Design the cell block of a turbidity analyzer. It frees a water sample of bubbles, leads it up past a hanging probe and lets it out.

Datum: left, front, bottom corner; x right, y back, z up, in mm.
- 1/4 NPT ports from below at (x, y): inlet (39.5, 12.5), drain (76, 38), outlet (120.5, 38).
- Probe Ø38.1 on the drain's axis, underside at z 48, optics up to z 70.
- Its loose holder, Ø63.5, stands at z 127.5.
- A loose lid lies at z 136, with a rebate 3.2 wide and 1.7 high along its rear edge.
- Screws 1/4-20, heads Ø12 × 4.4, run back into a panel at (x, z): (12.5, 91.5), (120.5, 110.5), (12.5, 12.5), (104.5, 12.5).

Flow is up to 0.5 l/min at 10 to 40 °C, unpressurised. Bubbles of 0.1 mm must escape first. Optics stay 20 mm under water when flow stops. Room: 150 × 85 × 145. We need 200 a year.

At 10 °C a 0.1 mm bubble rises 4.2 mm/s, so 8,330 mm³/s needs 2,000 mm² of surface. A trough round a baffle, with a deep bay at its end, gives about 2,400.

I mill the block from grey PVC: it resists water, is opaque and needs no mould. The 64 mm recess for the holder plus 6 mm walls sets the depth of 76.

From the bay a 14.5 mm downcomer and cross passage lead to a sump under the 44.5 mm well. The passage is drilled from the left, and its mouth is stepped to 16 mm for a plug. The spillway is drilled at 35° through the well's open mouth. Its edge at z 108 keeps 38 mm of water over the optics and covers the trough's floor at 103.

Notches vent the well and relieve an overflow at z 123, below the holder. Pockets 6.5 mm deep sink the screw heads. A rear lip, 3 × 1.5, locates the lid.

The part in FreeCAD (millimetres):

```python
"""Body."""

import math

import FreeCAD as App
import Part
from FreeCAD import Vector

BODY_W, BODY_D, BODY_H, BODY_R = 133, 76, 136, 19
LIP_W, LIP_H = 3, 1.5
WELL = (76, BODY_D / 2)
INLET, OUTLET = (39.5, 12.5), (120.5, BODY_D / 2)
SCREWS = [(12.5, 91.5), (120.5, 110.5), (12.5, 12.5), (104.5, 12.5)]  # x, z
SCREW_HOLE, POCKET_W, POCKET_DEPTH = 7, 16, 6.5
WELL_D, WELL_DEPTH, RECESS_D, RECESS_DEPTH = 44.5, 90, 64, 8.5
WALL, TROUGH_W, TROUGH_END, TROUGH_DEPTH = 4, 18, 49, 33  # bubble trough
BAFFLE_X, BAFFLE_R, LOBE_R = 19, 12, 8.5  # the wall that the trough runs round
DOWNCOMER, BAY_W, BAY_DEPTH, PASSAGE_D = (31.5, BODY_D / 2), 19, 56, 14.5
CROSS_Z = 29.5
SUMP_D = 16
SUMP_Z = 22
PLUG_D = 16
PLUG_L = 22
RISER_D, OUTLET_TOP = 10.5, 92
SPILL_D, SPILL_L, SPILL_Z, SPILL_ANGLE = 10, 50, 85, 35  # its lip, at 108, keeps the trough's floor under water
VENT_W, VENT_DEPTH = 12, 10
OVERFLOW_W, OVERFLOW_DEPTH = 26, 13  # open emergency relief of the vented cell, below vent and holder
NPT_DRILL = 11.1
NPT_D = 13.3  # the 1:16 taper, which stops and seals the taped fittings, is drawn plain at its mean major diameter
PORT_THREAD, PORT_DEPTH = 15, 19


def plan(height):
    """Block with the outline of body and lid."""
    block = Part.makeBox(BODY_W, BODY_D, height)
    front = [e for e in block.Edges if e.BoundBox.YMax < 1 and e.BoundBox.ZLength > 1]
    return block.makeFillet(BODY_R, front)


def trough():
    """The open channel that leads from the inlet riser round the baffle, while bubbles escape."""
    front, back = WALL + TROUGH_W, BODY_D - WALL - TROUGH_W
    corners = {(WALL, WALL): BODY_R - WALL, (TROUGH_END, WALL): LOBE_R, (TROUGH_END, front): LOBE_R,
               (BAFFLE_X, front): BAFFLE_R, (BAFFLE_X, back): 1, (TROUGH_END, back): LOBE_R,
               (TROUGH_END, BODY_D - WALL): LOBE_R, (WALL, BODY_D - WALL): BODY_R - WALL}
    points = [Vector(x, y, BODY_H - TROUGH_DEPTH) for x, y in corners]
    outline = Part.makePolygon(points + points[:1])
    channel = Part.Face(outline).extrude(Vector(0, 0, TROUGH_DEPTH))
    for corner, radius in corners.items():
        middle = Vector(*corner, BODY_H - TROUGH_DEPTH / 2)
        edge = min(channel.Edges, key=lambda e: e.CenterOfMass.distanceToPoint(middle))
        channel = channel.makeFillet(radius, [edge])
    return channel


def bay():
    """The deep end of the trough; the downcomer draws from its floor, far below the bubbles on the surface."""
    x, start = DOWNCOMER
    end = BODY_D - WALL - BAFFLE_R
    floor = BODY_H - BAY_DEPTH
    return slot(Vector(x, start, floor), Vector(x, end, floor), BAY_W, Vector(0, 0, BAY_DEPTH))


def slot(start, end, width, depth):
    """Round-ended slot about the line from start to end, extruded along the vector depth."""
    along = (end - start).normalize() * (width / 2)
    side = depth.cross(along).normalize() * (width / 2)
    outline = Part.Wire([
        Part.LineSegment(start - side, end - side).toShape(),
        Part.Arc(end - side, end + along, end + side).toShape(),
        Part.LineSegment(end + side, start + side).toShape(),
        Part.Arc(start + side, start - along, start - side).toShape(),
    ])
    return Part.Face(outline).extrude(depth)


def bore(point, d, bottom, top):
    """Upright cylinder between two heights."""
    return Part.makeCylinder(d / 2, top - bottom, Vector(*point, bottom))


body = plan(BODY_H).fuse(
    Part.makeBox(BODY_W, LIP_W, LIP_H, Vector(0, BODY_D - LIP_W, BODY_H))
).removeSplitter()

# Probe well, and the sump from its floor to the drain
for d, bottom in ((WELL_D, BODY_H - WELL_DEPTH), (RECESS_D, BODY_H - RECESS_DEPTH), (SUMP_D, SUMP_Z)):
    body = body.cut(bore(WELL, d, bottom, BODY_H))

# Bubble trap with its vent and overflow
body = body.cut(trough())
body = body.cut(bay())
body = body.cut(bore(DOWNCOMER, PASSAGE_D, CROSS_Z, BODY_H))
body = body.cut(
    Part.makeBox(WELL[0] - DOWNCOMER[0], VENT_W, VENT_DEPTH,
                 Vector(DOWNCOMER[0], DOWNCOMER[1] - VENT_W / 2, BODY_H - VENT_DEPTH))
)
body = body.cut(
    Part.makeBox(4 * WALL, OVERFLOW_W, OVERFLOW_DEPTH,
                 Vector(-2 * WALL, (BODY_D - OVERFLOW_W) / 2, BODY_H - OVERFLOW_DEPTH))
)
body = body.removeSplitter()

# Cross passage and the seat of its plug
for d, depth in ((PASSAGE_D, WELL[0]), (PLUG_D, PLUG_L)):
    body = body.cut(Part.makeCylinder(d / 2, depth, Vector(0, WELL[1], CROSS_Z), Vector(1, 0, 0)))

# Ports, inlet riser, outlet and the sloping spillway
for d, depth in ((NPT_D, PORT_THREAD), (NPT_DRILL, PORT_DEPTH)):
    for port in (INLET, WELL, OUTLET):
        body = body.cut(bore(port, d, 0, depth))
for port, d, height in ((INLET, RISER_D, BODY_H), (WELL, NPT_DRILL, SUMP_Z), (OUTLET, RISER_D, OUTLET_TOP)):
    body = body.cut(bore(port, d, 0, height))
slope = math.radians(SPILL_ANGLE)
body = body.cut(
    Part.makeCylinder(SPILL_D / 2, SPILL_L, Vector(*OUTLET, SPILL_Z), Vector(-math.sin(slope), 0, math.cos(slope)))
)

# Screw pockets run out to the nearer side
for x, z in SCREWS:
    side = 0 if x < BODY_W / 2 else BODY_W
    body = body.cut(slot(Vector(side, 0, z), Vector(x, 0, z), POCKET_W, Vector(0, POCKET_DEPTH, 0)))
    body = body.cut(Part.makeCylinder(SCREW_HOLE / 2, BODY_D, Vector(x, 0, z), Vector(0, 1, 0)))

result = body.removeSplitter()
Part.show(result)
```
